- Shows one figure, 0 to 9, in the volume counter of a hand pipette. Three interchangeable wheels serve as units, tens and hundreds.
- Turns freely on a 2.5 mm steel axle. Wheels are stacked every 6 mm; heights below are from this wheel's lower end.
- PEEK pinions stand on a second axle 7 mm away: 8 teeth, module 0.5, 20°, 5 mm over the tips.
- The lower pinion reaches up to 0.8 mm. Two of its teeth move this wheel by one figure.
- The upper pinion spans 4 to 6.8 mm and rests on this wheel's drum, which alone holds it up. Below 5.05 mm it has only every second tooth. It must make a quarter turn as this wheel passes from 9 to 0, and be locked otherwise.
- Room: 6.3 mm from the axis to the chassis barrel, 7 mm to the window. On the top wheel, above 5.1 mm, only 5.5 mm to the calibration switch.
- Seen from above, the pinion axle stands 131° anticlockwise of the window.
- Up to 19 turns over the range, against friction only.
- Steam at 121 °C for 20 minutes.
- 30,000 a year.

The wheel must show a figure, take a carry from below and pass one on above, all within 6 mm.

- **Lower teeth:** 20 of module 0.5, which suit an 8-tooth pinion at 7 mm centres. Two teeth are 36°, one figure.
- **Drum:** 11.6 mm across, so it clears the barrel by 0.5 mm. It fills the height from 1 to 4 mm, between the pinions.
- **Locking disc:** 10.6 mm across and 0.9 mm high. Two long pinion teeth straddle it, so the pinion cannot turn.
- **Carry:** two teeth stand above the disc. The gap between them runs down through it and lets one long tooth swing past. They reach no further out than the disc, 5.3 mm from the axis, and so clear the calibration switch by 0.2 mm.
- **Hub:** it spaces the toothed faces of stacked wheels 0.25 mm apart, so only hubs rub. A groove 4.2 mm deep round it avoids a thick section that would sink.

It is injection moulded in PVDF, which bears steam and takes up hardly any water, so the teeth keep their size. The mould parts at the drum's upper edge, and the gate is sunk in the underside, so no line crosses the printed figures.

CAD program (build123d, mm):

```python
"""Digit wheel. Twenty teeth below the drum take the carry; above it a locking disc and a pair of teeth pass it on."""

from math import acos, cos, degrees, pi, radians, sin, tan
from build123d import *

UP = (Align.CENTER, Align.CENTER, Align.MIN)
CUT, KEEP = Mode.SUBTRACT, Mode.INTERSECT
MODULE = 0.5
DRIVE_TEETH = 30
WHEEL_TEETH = 20
PINION_TEETH = 8
COUNTER = Vector(12.5, 0)
DRIVE_CENTRES, CARRY_CENTRES = MODULE * (DRIVE_TEETH + PINION_TEETH) / 2, MODULE * (WHEEL_TEETH + PINION_TEETH) / 2
DRIVE_ANGLE = degrees(acos((COUNTER.X ** 2 + DRIVE_CENTRES ** 2 - CARRY_CENTRES ** 2) / (2 * COUNTER.X * DRIVE_CENTRES)))
PINIONS = Vector(DRIVE_CENTRES, 0).rotate(Axis.Z, DRIVE_ANGLE)
PINION_ANGLE = (PINIONS - COUNTER).get_angle(COUNTER)
WHEEL_H = 6
DRUM_D = 11.6
DRUM_Z = 1
DISC_Z = 4
CARRY_Z = 4.9
WHEEL_GATE = Vector(0, 3.3, 0.6)
AXLE_STEPS = [(2, 8), (2.5, 28.3), (3, 40.8), (4.8, 41.8)]  # diameter, up to


def turned(*points, mode=Mode.ADD):
    """Revolves an outline of (radius, height) about z."""
    with BuildSketch(Plane.XZ) as outline:
        Polygon(*points, align=None)
    return revolve(outline.sketch, Axis.Z, mode=mode)


def gear(teeth, addendum=1.0, keep=None, shift=0, gap_at=0, thin=0.07):
    """A 20 degree involute outline with a gap at that angle; thin: backlash; keep: the teeth that are there."""
    pitch = MODULE * teeth / 2
    base, root, tip = pitch * cos(radians(20)), pitch + (shift - 1.25) * MODULE, pitch + (shift + addendum) * MODULE
    involute = lambda r: tan(acos(base / r)) - acos(base / r)
    half = lambda r: ((pi / 2 + 2 * shift * tan(radians(20))) * MODULE - thin) / (2 * pitch) + involute(pitch) - involute(max(r, base))
    start = max(base, root)
    flank = [(r * cos(half(r)), r * sin(half(r))) for r in (root - 0.2, start, (start + tip) / 2, tip)]
    other = [(x, -y) for x, y in flank]
    with BuildSketch() as tooth:
        with BuildLine():
            Polyline(flank[1], flank[0], other[0], other[1])
            ThreePointArc(*other[1:])
            Line(other[3], flank[3])
            ThreePointArc(*flank[:0:-1])
        make_face()
    with BuildSketch() as outline:
        Circle(root)
        add([tooth.sketch.rotate(Axis.Z, gap_at + (k + 0.5) * 360 / teeth) for k in keep or range(teeth)])
    return outline.sketch


bore = AXLE_STEPS[1][0] + 0.1
carries = 1

disc = MODULE * (WHEEL_TEETH / 2 + 0.6)
with BuildPart() as p:
    with BuildSketch(Plane.XY.offset(DRUM_Z)):
        add(gear(WHEEL_TEETH, 0.8))
    extrude(amount=0.1 - DRUM_Z)
    with BuildSketch(Plane.XY.offset(DRUM_Z)):
        Circle(DRUM_D / 2)
    extrude(amount=DISC_Z - DRUM_Z)
    with BuildSketch(Plane.XY.offset(DISC_Z)):
        Circle(disc)
        with PolarLocations(0, carries):
            Polygon((3, 0), (4, -0.65), (6, -0.95), (6, 0.95), (4, 0.65), align=None, mode=CUT)
    extrude(amount=CARRY_Z - DISC_Z)
    with BuildSketch(Plane.XY.offset(DISC_Z)):
        add(gear(WHEEL_TEETH, 0.8, keep=[k * WHEEL_TEETH // carries + side for k in range(carries) for side in (-1, 0)], thin=0.2))
        Circle(disc, mode=KEEP)
    extrude(amount=WHEEL_H - DISC_Z - 0.15)
    Cylinder(2.4, WHEEL_H, align=UP)
    turned((2.45, 1.8), (3.4, 1.8), (3.5, WHEEL_H), (2.3, WHEEL_H), mode=CUT)
    with BuildSketch(Plane.XY.offset(DRUM_Z)):
        with PolarLocations(DRUM_D / 2, 10, -18 - PINION_ANGLE):
            Rectangle(0.3, 0.3, rotation=45)
    extrude(amount=0.4, mode=CUT)
    with BuildSketch(Plane(WHEEL_GATE)):
        Circle(0.7)
    extrude(amount=-1, mode=CUT)
    Hole(bore / 2)

result = p.part
```
